A welded polypropylene filter housing needs its edge bound, so that weld flash and gate scars are covered, the grade shows at a glance and gloved fingers can turn it onto a syringe with 100 N mm. From the membrane's outlet face (plus is downstream), the edge to be bound runs from a flat back at +2.0 mm over a raised ring (27.1 to 28.9 mm diameter, top at +2.5 mm), down to a skirt end at +1.7 mm, out to 31.6 mm diameter at −1.0 mm, and by a bevel to the other back at −2.1 mm. The 25 mm window on both sides stays clear, the whole may be 38 mm across, the pressure inside tries to part the housing with 285 N, which the weld carries and this part should back up, it must stand 121 °C, and 2,000,000 housings a year pass through.

A ring snapped on would need play and could not seal in the flash, so this one is injected round the housing itself. Blue PP, the same polymer as the housing, fuses to it and marks the grade.

The section is a C that laps both backs, 1.5 mm thick on the outlet side and 1 mm on the inlet side, so it also holds the halves together if the weld weakens. It fills in round the raised ring, which keys it. Bevels on both outer edges keep the section fairly even, at about 1 to 1.8 mm, so that it cools evenly.

At 34.2 mm across, a torque of 100 N mm takes only 100 / 17.1 = 6 N at the edge, so the side stays smooth. It drafts 1° from the widest line, where the mould parts. The outlet face is flat for three ejectors, which leave round marks 2 mm across.

The part in CadQuery (millimetres):

```python
"""Rim."""

from math import radians, tan
import cadquery as cq

MEMBRANE_T = 0.12
OPEN_D = 25  # 4.9 cm2 of working area
FLANGE_T = 2
DRAFT = 2
CORNER_R = 0.3
LIP_H = 0.3
PILOT_D = 28
SKIRT_BORE, SKIRT_Z, WELD_DRAFT = PILOT_D + 0.2, 1.7, 1
PLUG_D = SKIRT_BORE + 0.6  # as moulded: 0.3 a side melts as it is welded
KEY_W, KEY_H = 0.9, 0.5  # a ring on the plug's back, which takes the gate and keys the rim
FLANGE_D = 31.6
FLANGE_BEVEL = 1.1
RIM_D, SIDE_H, BEVEL, EDGE_R = 34.2, 3.8, 1.1, 0.4
LAP_T = 1.5  # over the outlet half's flange
UNDER_LAP_T, UNDER_BEVEL = 1, 1.9  # over the inlet half's, and the width of the bevel there
SIDE_DRAFT, WINDOW_DRAFT = 1, 10
MARKS, MARK_D, MARK_DEPTH, MARK_R, MARK_ANGLE = 3, 2, 0.08, 14, 79  # ejector marks
SEAM_D, SEAM_DEPTH = 26.5, 0.05  # the fine step that the mould's window insert leaves on the face
SLOPE = tan(radians(DRAFT))
KEY_Z, FLANGE_BACK = FLANGE_T + KEY_H, -MEMBRANE_T - FLANGE_T
RIM_TOP, RIM_BOTTOM = FLANGE_T + LAP_T, FLANGE_BACK - UNDER_LAP_T
RIM_WIDEST = RIM_TOP - BEVEL
RIM_FOOT_R = RIM_D / 2 - SIDE_H * tan(radians(SIDE_DRAFT))


def on_joint(d, z):
    """The point (r, z) on a drafted face of the joint, whose diameter is d at the lip's end."""
    return d / 2 + (z + LIP_H) * tan(radians(WELD_DRAFT)), z


def corner(point):
    """Selects the corner of a section that lies at this (r, z) point."""
    return cq.selectors.NearestToPointSelector((*point, 0))


PLUG_CORNER = on_joint(PLUG_D, KEY_Z)
KEY_CORNER, KEY_FOOT = (PLUG_CORNER[0] - KEY_W, KEY_Z), (PLUG_CORNER[0] - KEY_W - KEY_H, FLANGE_T)
INLET_WIDEST = FLANGE_BACK + FLANGE_BEVEL
SKIRT_CORNER = (FLANGE_D / 2 - (SKIRT_Z - INLET_WIDEST) * SLOPE, SKIRT_Z)
OUTLET_EDGE = [(OPEN_D / 2, FLANGE_T), KEY_FOOT, KEY_CORNER, PLUG_CORNER]
INLET_EDGE = [SKIRT_CORNER, (FLANGE_D / 2, INLET_WIDEST), (FLANGE_D / 2 - FLANGE_BEVEL, FLANGE_BACK), (OPEN_D / 2, FLANGE_BACK)]

window_r = OPEN_D / 2 + LAP_T * tan(radians(WINDOW_DRAFT))

# A C-section round both flanges; its inlet face has the broader bevel
points = [
    (window_r, RIM_TOP), *OUTLET_EDGE, on_joint(PLUG_D, SKIRT_Z), *INLET_EDGE, (window_r, RIM_BOTTOM),
    (RIM_FOOT_R - UNDER_BEVEL, RIM_BOTTOM), (RIM_FOOT_R, RIM_WIDEST - SIDE_H),
    (RIM_D / 2, RIM_WIDEST), (RIM_D / 2 - BEVEL, RIM_TOP),
]
section = (
    cq.Sketch()
    .polygon(points + points[:1])
    .vertices("<Y or >Y")
    .fillet(EDGE_R)
    .reset()
    .vertices(corner(KEY_FOOT) + corner(KEY_CORNER) + corner(SKIRT_CORNER))
    .fillet(CORNER_R)
    .reset()
)
rim = cq.Workplane("XZ").placeSketch(section).revolve(360, (0, 0, 0), (0, 1, 0))

marks = (
    cq.Workplane("XY", origin=(0, 0, RIM_TOP))
    .polarArray(MARK_R, MARK_ANGLE, 360, MARKS)
    .circle(MARK_D / 2)
    .extrude(-MARK_DEPTH)
)
seam = cq.Workplane("XY", origin=(0, 0, RIM_TOP)).circle(SEAM_D / 2).extrude(-SEAM_DEPTH)

result = rim.cut(marks).cut(seam)
```
